Top panel of a guitarist's floor processor, stamped on in use; its rear wall holds the sockets. 20,000 a year. Datum: x from mid-length, y rearward, z down, mm.
- 1,000 N on any switch without permanent set; 0–50 °C.
- ABS base: 546 long, y=−114…116 (front −115 past z=54), underside z=71; 2.9 screws x=0,±130.5,±261, z=48 front, 64.5 rear.
- Outer faces: z=24 rear, z=37 before y=−70.
- M12 switches: x=−149.5+79.5k,k=0…5, y=−96,−18; beside each, Ø3 light pipe (−14,+10), Ø4.2 standoff (−15,0). One more switch alone: (−240,92).
- More standoffs: (−249,39),(−231,77),(−195,78); y=107,x=−115,−5,81,191,252; y=14,x=−195,−80,30,120,180,252.
- Ø7 control bushes, entering 2.7 forward: (−165+32k,70),k=0…7; (135+30k,25),k=0…3; (252,69).
- Display 83×50, also entering 2.7 forward: (180,69); M3 screws (±47.5,±24) around it.
- M4 handles: y=2,x=−128,22,105,255.
- Treadle bracket (−240,−23): M4 (±6,±17); cheeks 24 wide, |x|=16.5…19, inner bends R4; vane window 6.5×24 (−240,17).
- Sockets (x,z): Ø11.4 z=48.1,x=−170,−150,−130,−100,−80,−60,−40,−20; Ø22 z=52.1,x=−192,34,62,100, 2.9 screws (∓9.9,±9.9); Ø12 (10,42.1),(232,46.1); Ø16 (124,46.6); Ø17 (151,49.6),(174,49.6); 14×13 (204,45.1); 19.4×13 (252,50).

The stamp on one switch sets the thickness. In 2.5 mm steel I estimate 235 MPa beside a rear switch, still to be tested; S355 yields at 355. At 2 mm the stress would be 235 x (2.5/2)² = 367 MPa, so thinner sheet fails.

One folded sheet gives both levels, the socket wall and a front lip, and the two flanges stiffen the long edges. A 45 degree ramp joins the levels, and every bend has the same 4 mm inside radius. At this volume a compound die pierces and blanks the sheet before folding. The screw holes beside the 22 mm sockets are drilled afterwards, because only 14 − 11 − 1.6 = 1.4 mm of metal remains between them, too thin to punch. The five standoff holes at y=107 must be drilled then too: their edges lie 112 − 107 − 2.1 = 2.9 mm from the start of the rear bend, less than twice the sheet's thickness (5 mm), and folding would pull them oval. The five screw slots in the front lip end 48 − 1.7 − 43.5 = 2.8 mm from the front bend, so they are punched after folding as well, against a die block inside the lip.

Control openings are 13 mm, leaving 3 mm round each bush for the 2.7 mm slide. The case screws pass slots 4.6 mm long, so the plastic base can move 0.85 mm each way as it warms. Powder coat finishes it.

CAD program (FreeCAD, mm):

```python
"""Deck."""

import FreeCAD as App
import Part
from FreeCAD import Vector
from math import radians, tan

BASE_Z, UPPER_Z, LOWER_Z = 71, 24, 37  # the underside; the deck's outer face at its rear and front levels
FRONT = -114
REAR = 116
SHEET, BEND_R = 2.5, 4  # the deck takes a stamp of 1,000 N on one switch
DECK_L, RAMP_Y, RAMP_ANGLE = 549, -70, 45
LIP_Z, WALL_Z, WALL_L, SHOULDER_Z = 53.5, 70, 540, 34  # edges of the deck's front lip and socket wall
FRONT_SCREW_Z, REAR_SCREW_Z, SCREW_SLOT = 48, 64.5, (4.6, 3.4)  # slots let the base grow with heat
STATIONS = [130.5 * k for k in range(-2, 3)]  # feet and case screws
RAMP_TOP_Y = RAMP_Y + (LOWER_Z - UPPER_Z) / tan(radians(RAMP_ANGLE))
MITRE = SHEET * tan(radians(RAMP_ANGLE / 2))
OUTER_LINE = [(FRONT - SHEET, LIP_Z), (FRONT - SHEET, LOWER_Z), (RAMP_Y, LOWER_Z),
              (RAMP_TOP_Y, UPPER_Z), (REAR + SHEET, UPPER_Z), (REAR + SHEET, WALL_Z)]
INNER_LINE = [(FRONT, LIP_Z), (FRONT, LOWER_Z + SHEET), (RAMP_Y + MITRE, LOWER_Z + SHEET),
              (RAMP_TOP_Y + MITRE, UPPER_Z + SHEET), (REAR, UPPER_Z + SHEET), (REAR, WALL_Z)]
OUTER_RADII = [BEND_R + SHEET, BEND_R, BEND_R + SHEET, BEND_R + SHEET]
INNER_RADII = [BEND_R, BEND_R + SHEET, BEND_R, BEND_R]
PIVOT_X = -240
PIVOT_Y = -23
TOE_STOP_Y = 115
BEAM_Y = 42
VANE_SLOT = (6.5, 24)
CHEEK_X = 16.5
CHEEK_W = 24
BRACKET_SCREWS = [(x, y) for x in (-6, 6) for y in (-17, 17)]
SWITCH_X = [-149.5 + 79.5 * k for k in range(6)]
RISER_H = 5
ROWS = [(-96, LOWER_Z), (-18, UPPER_Z - RISER_H)]  # y and seat
SWITCHES = [(x, y, z) for y, z in ROWS for x in SWITCH_X]
ACTUATORS = SWITCHES + [(PIVOT_X, PIVOT_Y + TOE_STOP_Y, UPPER_Z)]  # the last one stands under the treadle's toe
LAMP_AT = (-14, 10)
SCREW_AT = (-15, 0)
LAMP_HOLE = 3
BUSH_M = 12
BOARD = 1.6
SHORT_POST = 14
BOARD_Z = UPPER_Z + SHORT_POST
PEDAL_SCREWS = [(-9, -62), (9, -100)]
MAIN_SCREWS = [(-195, 78), *[(x, 107) for x in (-115, -5, 81, 191, 252)], *[(x, 14) for x in (-195, -80, 30, 120, 180, 252)]]
POTS = [(-165 + 32 * k, 70) for k in range(8)]
DISPLAY_X = 180
DISPLAY_Y = 69
ENCODERS = [(DISPLAY_X - 45 + 30 * k, 25) for k in range(4)] + [(DISPLAY_X + 72, DISPLAY_Y)]
KNOB_HOLE = 13
DISPLAY_CUT = (85, 56)
WINDOW_SCREWS = [(x, y) for x in (-47.5, 47.5) for y in (-24, 24)]
HANDLE_X = (-53, 180)
HANDLE_Y = 2
HANDLE_L = 150
POWER_X = 252
POWER_Z = 50
POWER_CUT_L = 19.2
POWER_CUT_W = 13
POWER_CUT = (POWER_CUT_L + 0.2, POWER_CUT_W, 0.4)
XLR_PINS = [(-3.8, 14, 1.6), (3.8, 14, 1.6), (0, 10, 1.6)]
JACK_PINS = [*[(x, y, 1.5) for y in (10.57, 22) for x in (-6.35, 0, 6.35)], (-7, 3, 1.9), (7, 3, 1.9)]  # the last two are pegs
MIDI_PINS = [(x, y, 1.4) for x, y in ((-7.5, 12.5), (0, 12.5), (7.5, 12.5), (-5, 15), (5, 15))]
USB_PINS = [(1.25, 15, 1), (-1.25, 15, 1), (-1.25, 13, 1), (1.25, 13, 1), (-6, 10.3, 2.3), (6, 10.3, 2.3)]
SOCKETS = {
    "Jack socket": ((18, 30, 17), 8.5, (11, 2), 11.4, JACK_PINS),  # 6.35 mm plug
    "Player socket": ((6.1, 12.1, 5), 2.5, (5, 2), 12, [(2.3, 3.2, 1.4), (2.3, 10.2, 1.4), (-2.3, 11.3, 1.4)]),  # 3.5 mm plug
    "XLR output": ((25, 20, 25), 12.5, (21.7, 2), 22, XLR_PINS),
    "XLR input": ((25, 20, 25), 12.5, (21.7, 2), 22, XLR_PINS),
    "Phono socket": ((10, 10, 13), 7, (8.3, 9), 16, [(0, 2.5, 2.5), (0, 7, 1.7)]),
    "MIDI socket": ((21, 16, 20), 10, (16, 2), 17, MIDI_PINS),  # five-pin DIN
    "USB socket": ((12, 16, 11), 5.5, (0, 2), (14, 13), USB_PINS),  # type B
    "Guitar port": ((25, 30, 25), 12.5, (21.7, 2), 22, [(1.27 * k - 4.45, 24 + 2.54 * (k % 2), 1) for k in range(8)]),  # 8P8C in an XLR shell
    "Power socket": ((9, 14.5, 11), 6.5, (0, 2), 12, [(0, 13.7, 3), (0, 7.7, 3)]),  # 5.5 x 2.5 barrel
}
FLANGED, FLANGE_SCREWS, FLANGE_HOLE = ("XLR output", "XLR input", "Guitar port"), [(9.9, 9.9), (-9.9, -9.9)], 3.2  # XLR A-series pattern
PORTS = {"link": ("Guitar port", -192), "pedal": ("Jack socket", -170), "guitar": ("Jack socket", -150), "aux": ("Jack socket", -130),
         "phones": ("Jack socket", -100), "left": ("Jack socket", -80), "right": ("Jack socket", -60), "send": ("Jack socket", -40),
         "return": ("Jack socket", -20), "player": ("Player socket", 10), "xlr left": ("XLR output", 34), "xlr right": ("XLR output", 62),
         "mic": ("XLR input", 100), "spdif": ("Phono socket", 124), "midi in": ("MIDI socket", 151), "midi out": ("MIDI socket", 174),
         "usb": ("USB socket", 204), "power": ("Power socket", 232)}


def face(x, y, z):
    """A place on the deck's side of the product: +z points out of the deck."""
    return App.Placement(Vector(x, y, z), App.Rotation(Vector(1, 0, 0), 180))


def spots(place, points):
    return [tuple(place.multVec(Vector(x, y, 0)))[:2] for x, y in points]


HANDLE_SCREWS = [(x + s * HANDLE_L / 2, HANDLE_Y) for x in HANDLE_X for s in (-1, 1)]
STRIP_SCREWS = [(x + SCREW_AT[0], y + SCREW_AT[1], LOWER_Z if y < RAMP_Y else UPPER_Z) for x, y, _ in SWITCHES]
LAMPS = [(x + LAMP_AT[0], y + LAMP_AT[1], LOWER_Z if y < RAMP_Y else UPPER_Z) for x, y, _ in SWITCHES]
AT_PIVOT = face(PIVOT_X, PIVOT_Y, 0)
LONG_POSTS = STRIP_SCREWS[:len(SWITCH_X)] + [(x, y, UPPER_Z) for x, y in spots(AT_PIVOT, PEDAL_SCREWS)]
REAR_POSTS, SHORT_POSTS = STRIP_SCREWS[len(SWITCH_X):], [(x, y, UPPER_Z) for x, y in MAIN_SCREWS]
KNOB_CUTS = [(x, y, KNOB_HOLE) for x, y in POTS + ENCODERS] + [(DISPLAY_X, DISPLAY_Y, DISPLAY_CUT)]  # wide, so that the board slides to the wall
WINDOW_TAPS = [(DISPLAY_X + x, DISPLAY_Y + y) for x, y in WINDOW_SCREWS]
DECK_CUTS = [*KNOB_CUTS, *[(x, y, BUSH_M + 0.2) for x, y, _ in ACTUATORS], *[(x, y, LAMP_HOLE) for x, y, _ in LAMPS],  # x, y, diameter or window
             *[(x, y, 4.2) for x, y, _ in LONG_POSTS + REAR_POSTS + SHORT_POSTS],
             *[(x, y, 4.5) for x, y in HANDLE_SCREWS + spots(AT_PIVOT, BRACKET_SCREWS)], (PIVOT_X, PIVOT_Y + BEAM_Y - 2, VANE_SLOT),
             *[(PIVOT_X + s * (CHEEK_X + (SHEET - BEND_R) / 2), PIVOT_Y, (SHEET + BEND_R + 1, CHEEK_W + 2)) for s in (-1, 1)]]
PORT_AXES = [(kind, x, BOARD_Z + BOARD + SOCKETS[kind][1]) for kind, x in PORTS.values()]
WALL_CUTS = [*[(x, z, SOCKETS[kind][3]) for kind, x, z in PORT_AXES], *[(x, REAR_SCREW_Z, SCREW_SLOT) for x in STATIONS], (POWER_X, POWER_Z, POWER_CUT)]
WALL_DRILLS = [(x - u, z + v, FLANGE_HOLE) for kind, x, z in PORT_AXES if kind in FLANGED for u, v in FLANGE_SCREWS]
LIP_CUTS = [(x, FRONT_SCREW_Z, SCREW_SLOT) for x in STATIONS]


def openings(place, cuts, depth):
    """Round holes, and windows with R1 corners unless they give another radius."""
    tools = []
    for x, y, size in cuts:
        if isinstance(size, tuple):
            width, height, radius = (*size, 1)[:3]
            box = Part.makeBox(width, height, depth, Vector(x - width / 2, y - height / 2, 0))
            corners = [e for e in box.Edges if abs(e.tangentAt(e.FirstParameter).z) > 0.9]
            tool = box.makeFillet(radius, corners)
        else:
            tool = Part.makeCylinder(size / 2, depth, Vector(x, y, 0))
        tool.Placement = place.multiply(tool.Placement)
        tools.append(tool)
    return tools


profile = [Vector(-DECK_L / 2, y, z) for y, z in OUTER_LINE + INNER_LINE[::-1]]
deck = Part.Face(Part.makePolygon(profile + profile[:1])).extrude(Vector(DECK_L, 0, 0))
for (y, z), radius in zip(OUTER_LINE[1:-1] + INNER_LINE[1:-1], OUTER_RADII + INNER_RADII):
    corner = Vector(0, y, z)
    bend = min(deck.Edges, key=lambda e: e.CenterOfMass.distanceToPoint(corner))
    deck = deck.makeFillet(radius, [bend])

deck = deck.cut(openings(App.Placement(), DECK_CUTS + [(x, y, 3) for x, y in WINDOW_TAPS], BASE_Z))
notch_l, notch_w = DECK_L - WALL_L, 3 * SHEET
deck = deck.cut([
    Part.makeBox(notch_l, notch_w, BASE_Z, Vector(s * DECK_L / 2 - notch_l / 2, REAR - notch_w / 2, SHOULDER_Z))
    for s in (-1, 1)
])
for y, cuts in ((FRONT, LIP_CUTS), (REAR + SHEET, WALL_CUTS + WALL_DRILLS)):
    upright = App.Placement(Vector(0, y, 0), App.Rotation(Vector(1, 0, 0), 90))
    deck = deck.cut(openings(upright, cuts, SHEET))

result = deck.removeSplitter()
Part.show(result)
```
